The root of a robot thumb swings 100° on a fixed 2 mm steel pin and carries the thumb's first bending hinge. Datum: the part's foot on the pin's axis, Z up the pin, X out along the thumb, −Y toward the link bar.

- Height between the pin's two supports: 23.5 mm. Where the thumb swings, the lower support ends within 9.6 mm of the pin's axis, and beyond it the space below the foot is free.
- Swing drive: a bar 2.8 mm thick at Z 4.7, on a 2 mm pin 11.5 mm from the axis, 42° from X toward −Y. Force 87 N.
- Bending hinge: 2 mm pin through X 19, Z 7.5, square to X and tipped 15° from Y, rising toward +Y. The thumb's fork is 9.7 mm wide inside. Open, the thumb points 8° above X, and from there it bends 55° upward.
- Two 1 mm cords arrive at Z 4.7 and 17.4, each with up to 66 N. The lower goes on past the hinge to the outer thumb. The upper must bend the hinge with at least 0.6 N m. The swing may change neither cord's length by more than 6 mm.
- A return spring, 4.4 mm across, hooks on here behind the hinge.

200 a year.

Keeping the cords' length nearly constant means leading them close past the swing pin. Each wraps a 5 mm ball bearing on that pin, 3.05 mm from its axis, so 100° of swing moves 5.3 mm of cord. A guide bearing beside each keeps it there.

From its guide the lower cord passes under a bearing on the hinge pin and on outward. The upper one passes under a bearing at the top of the root, which gives it an arm of about 10 mm at the hinge: 66 N × 10 mm = 0.66 N m. At full bend the return spring takes 6.8 N × 6.2 mm = 0.04 N m of that, which leaves 0.62 N m. The lower cord passes on the opening side of the hinge, so at full pull it takes another 66 N × 3.05 mm = 0.20 N m: with both cords at 66 N, the hinge bends with only 0.42 N m.

A 23 mm high barrel, 10.4 mm across, runs on the swing pin. From it grows a leaning tongue, 9.2 mm wide, for the thumb's fork. The bar enters a forked lug with 0.25 mm above and below. A ramp on the tongue stops the bent thumb, and a skirt behind the hinge stops the open one.

Six bearing seats on axes at two angles make this a job for sintered PA12, with the pin holes drilled.

The part in CadQuery (millimetres):

```python
"""Thumb root."""

import math
import cadquery as cq

TIGHT = 1.95
FREE = 2.1
HOOK_HOLE = 0.95
LEAD_IN, TONGUE_EDGE = 0.3, 0.5  # chamfers: at each pin hole, and round each tongue that enters a fork
PULLEY_D = 5.0
PULLEY_SLOT = 2.8
PULLEY_ROOM = 5.4
CORD = 1.0
CORD_SLIT = 1.5
ON_PULLEY = (PULLEY_D + CORD) / 2 + 0.05  # radius of a cord's middle on a pulley
CMC_FLEXION = 55
PLAY = 0.25
FAR = 150  # beyond any piece, for cuts that go right through
CORD_ROOM = 2.4
ROOT_FOOT = 3.1
ROOT_H = 23
ROOT_R = 5.2
THUMB_OPEN, THUMB_ROLL, THUMB_RISE, CMC_AT = 6, 15, 8, (19, 0, 7.5)
ROOT_PLAN = [(0, ROOT_R), (11, 4.6), (12, -6.6, 1), (5, -6.4, 6), (0, -ROOT_R)]
ROOT_RAMP = [(-4.2, 16.8, 1), (-2.2, 5.8)]  # the fully bent first link lies on this face, on both sides of the top pulley
ROOT_SIDE = [(-12, -4), (-12, 3), (-18, 4), (-18, 18.4), *ROOT_RAMP, (0, 4.5), (0, -4.5), (-5.2, -5.2), (-5.2, -10), (-6.4, -11.9), (-9.8, -11.7, 1.8), (-9.2, -5.5)]
ROOT_FACET = [(0, -4.9), (6, -11), (30, -11), (30, 11), (0, 11)]  # in plan: where the leaning tongue runs out into the barrel
FORK_FLOOR = 2.6
ROOT_STOP = [(-6, -3), (FORK_FLOOR - 0.05, -3), (FORK_FLOOR - 0.05, -9.4), (-6.4, -11.9), (-7, -9)]  # a skirt from the spring's lug, which stops the first link when the thumb is open
ROOT_TONGUE, ROOT_HUB, ROOT_PULLEY = 4.6, 4.6, (-6.3, 13.9)
ROOT_GUIDES = [(7.2, -1.8, 4.7), (6.2, -4.4, 17.4)]  # flexor and CMC cord: guide pulley x, y and cord level
CMC_PLANE = -1.2  # across the thumb: the CMC cord leaves its guide in this plane, in which its last pulley and its knot lie
ROOT_SPRING_PIN, CMC_SPRING_PIN = (-7.3, -9.8), (4.8, -10.3)  # far enough out that the coil clears the flexor cord at full bend
CMC_SPRING = dict(outer=4.37, necks=(1.9, 1.9))  # 0.63 N/mm, 1.8 to 6.8 N
CRANK_R = 11.5
CRANK_ANGLE = 36
LUG_R = 3
BAR_LEVEL = 7.8
BAR_T = 2.8


def shift(x, y, z=0):
    return cq.Location(cq.Vector(x, y, z))


def turn(angle, axis=(0, 0, 1)):
    return cq.Location(cq.Vector(0, 0, 0), cq.Vector(*axis), angle)


def polar(centre, radius, angle):
    return centre[0] + radius * math.cos(math.radians(angle)), centre[1] + radius * math.sin(math.radians(angle))


def spring_line(anchor, pin, bend):
    """The frame of a spring whose pin has turned about the hinge by bend: X runs from its anchor to that pin."""
    x, y, _ = (turn(bend) * shift(*pin)).toTuple()[0]
    return shift(*anchor) * turn(math.degrees(math.atan2(y - anchor[1], x - anchor[0])))


HERE = cq.Location()
ON_ROOT = shift(*CMC_AT) * turn(THUMB_ROLL + 90, (1, 0, 0)) * turn(THUMB_RISE)
ROOT_LUG = polar((0, 0), CRANK_R, -CRANK_ANGLE - THUMB_OPEN)


def outline(corners, frame=HERE):
    """A closed wire through corners (x, y) or (x, y, radius)."""
    points, runs = [cq.Vector(c[0], c[1]) for c in corners], []
    for k, (corner, here) in enumerate(zip(corners, points)):
        if len(corner) < 3:
            runs.append([here])
            continue
        back, on = (points[k - 1] - here).normalized(), (points[(k + 1) % len(points)] - here).normalized()
        half = back.getAngle(on) / 2
        leg, sag = corner[2] / math.tan(half), corner[2] / math.sin(half) - corner[2]
        runs.append([here + back * leg, here + (back + on).normalized() * sag, here + on * leg])
    wire = cq.Workplane(cq.Plane(frame)).moveTo(runs[0][0].x, runs[0][0].y)
    for k, run in enumerate(runs):
        if k:
            wire = wire.lineTo(run[0].x, run[0].y)
        if len(run) == 3:
            wire = wire.threePointArc((run[1].x, run[1].y), (run[2].x, run[2].y))
    return wire.close()


def slab(corners, low, high, frame=HERE):
    """Extrudes an outline from low to high along its frame's Z."""
    return outline(corners, frame * shift(0, 0, low)).extrude(high - low)


def block(xs, ys, zs, frame=HERE):
    corner = frame * shift(xs[0], ys[0], zs[0])
    return cq.Workplane(cq.Plane(corner)).box(xs[1] - xs[0], ys[1] - ys[0], zs[1] - zs[0], centered=False)


def barrel(at, d, low, high):
    return cq.Workplane("XY", origin=(at[0], at[1], low)).circle(d / 2).extrude(high - low)


def sink(at, level, side, d, wide):
    """A 90 degree countersink from d out to wide at that level, open toward side."""
    depth = (wide - d) / 2
    tip = cq.Vector(at[0], at[1], level - side * depth)
    return cq.Workplane(obj=cq.Solid.makeCone(d / 2, wide / 2 + 0.2, depth + 0.2, tip, cq.Vector(0, 0, side)))


def pin_bore(at, d, low, high, mouth=2.8, frame=HERE):
    """A pin's hole with a lead-in at low and at high. Beyond them it opens to a mouth, on whose floor the press punch stops with the pin flush."""
    ends = []
    for level, out in ((low, -1), (high, 1)):
        ends.append([(d / 2, level - out * LEAD_IN), (d / 2 + LEAD_IN, level), (mouth / 2, level), (mouth / 2, level + out * 12), (0, level + out * 12)])
    profile = outline(ends[0][::-1] + ends[1], frame * shift(*at) * turn(90, (1, 0, 0)))
    return profile.revolve(360, (0, 0, 0), (0, 1, 0))


def pulley_nest(place, heading):
    """A pulley slides in from that heading against a round end, which centres it for its pin."""
    half = PULLEY_ROOM / 2
    return slab(mirrored([(-half, half, half - 0.05), (12, half)]), *across(PULLEY_SLOT / 2), place * turn(heading))


def mirrored(half):
    """A symmetric outline from its half on the +y side."""
    return half + [(c[0], -c[1], *c[2:]) for c in reversed(half)]


def across(half):
    return -half, half


def make_thumb_root():
    bar_level = BAR_LEVEL - ROOT_FOOT
    hub = cq.Workplane(cq.Plane(ON_ROOT)).cylinder(2 * ROOT_TONGUE, ROOT_HUB).edges("%CIRCLE").chamfer(TONGUE_EDGE)
    root = (
        slab(ROOT_SIDE, *across(ROOT_TONGUE), ON_ROOT)
        .union(slab(ROOT_STOP, *across(ROOT_TONGUE), ON_ROOT))
        .union(hub)
        .intersect(slab(ROOT_FACET, -12, ROOT_H))
        .union(slab(ROOT_PLAN, 0, ROOT_H))
        .union(barrel((0, 0), 2 * ROOT_R, 0, ROOT_H))
    )
    # Forked lug for the link bar
    root = (
        root.union(barrel(ROOT_LUG, 2 * LUG_R, 0, 10))
        .union(block((ROOT_LUG[0] - LUG_R, ROOT_LUG[0] + LUG_R - 0.4), (ROOT_LUG[1], -4), (0, 10)))
        .cut(block((-6, 13.5), (-14, -3.9), (bar_level - BAR_T / 2 - PLAY, bar_level + BAR_T / 2 + PLAY)))
        .cut(barrel(ROOT_LUG, TIGHT, -1, 10))
    )
    for level in (0, bar_level + BAR_T / 2 + PLAY):
        root = root.cut(sink(ROOT_LUG, level, -1, TIGHT, TIGHT + 2 * LEAD_IN))
    # Each cord wraps a pulley on the abduction pin, and crosses to a guide pulley. It runs between the two ledges of each pulley's nest
    for (x, y, level), (mouth, floor) in zip(ROOT_GUIDES, ((0, 10), (ROOT_H, ROOT_H - 10))):
        slot, band = ((level - half, level + half) for half in (PULLEY_SLOT / 2, CORD_SLIT / 2))
        root = (
            root.cut(pulley_nest(shift(0, 0, level), 180))
            .cut(block((-9, -1.4), across(9), slot))
            .cut(barrel((0, 0), 2 * ON_PULLEY + CORD_SLIT, *band))
            .cut(block((-2, x), (-4, 2.6), band))
            .cut(pulley_nest(shift(x, y, level), 90))
            .cut(block((x - 2.2, x + 2.2), (-12, y), slot))
            .cut(sink((0, 0), slot[1], -1, FREE, FREE + 2 * LEAD_IN))
            .cut(barrel((x, y), TIGHT, *sorted((floor, 2 * mouth - floor))))
            .cut(sink((x, y), mouth, 1 if mouth else -1, TIGHT, TIGHT + 2 * LEAD_IN))
        )
    root = root.cut(pin_bore((0, 0), FREE, 0, ROOT_H))
    # The flexor passes under a pulley on the CMC pin, which goes in from the back
    root = (
        root.cut(pulley_nest(ON_ROOT, -90))
        .cut(slab([(-12, -3.4), (-4, -4), (-1, -4), (-1, 0), (-12, 0.4)], *across(PULLEY_SLOT / 2), ON_ROOT))
        .cut(block((-2, FAR), (-4, 2.7), across(CORD_SLIT / 2), ON_ROOT))
    )
    # The CMC cord passes under the pulley at the top
    (x, y), plane = ROOT_PULLEY, ON_ROOT * shift(0, 0, CMC_PLANE)
    root = root.cut(pulley_nest(plane * shift(x, y), 45)).cut(
        slab([(x - 6, y - 4.2), (FAR, y - 4.2), (FAR, y), (x, y), (x, y - 1), (x - 6, y - 1)], *across(CORD_ROOM / 2 - 0.3), plane)
    )
    room = CMC_SPRING["outer"] / 2 + PLAY  # for the spring's coil, from open to fully bent
    for bend in (0, CMC_FLEXION):
        line = ON_ROOT * spring_line(ROOT_SPRING_PIN, CMC_SPRING_PIN, bend)
        root = root.cut(block((CMC_SPRING["necks"][0] - PLAY, 30), (-30, room), across(room), line))
    root = root.cut(block((-FAR, 0), (-FAR, ROOT_SPRING_PIN[1] + 2.3), across(0.7), ON_ROOT))
    for at, d, mouth in (((0, 0), FREE, 2.8), (ROOT_PULLEY, TIGHT, 2.7), (ROOT_SPRING_PIN, HOOK_HOLE, 2)):
        root = root.cut(pin_bore(at, d, *across(ROOT_TONGUE), mouth, ON_ROOT))
    return root


result = make_thumb_root()
```
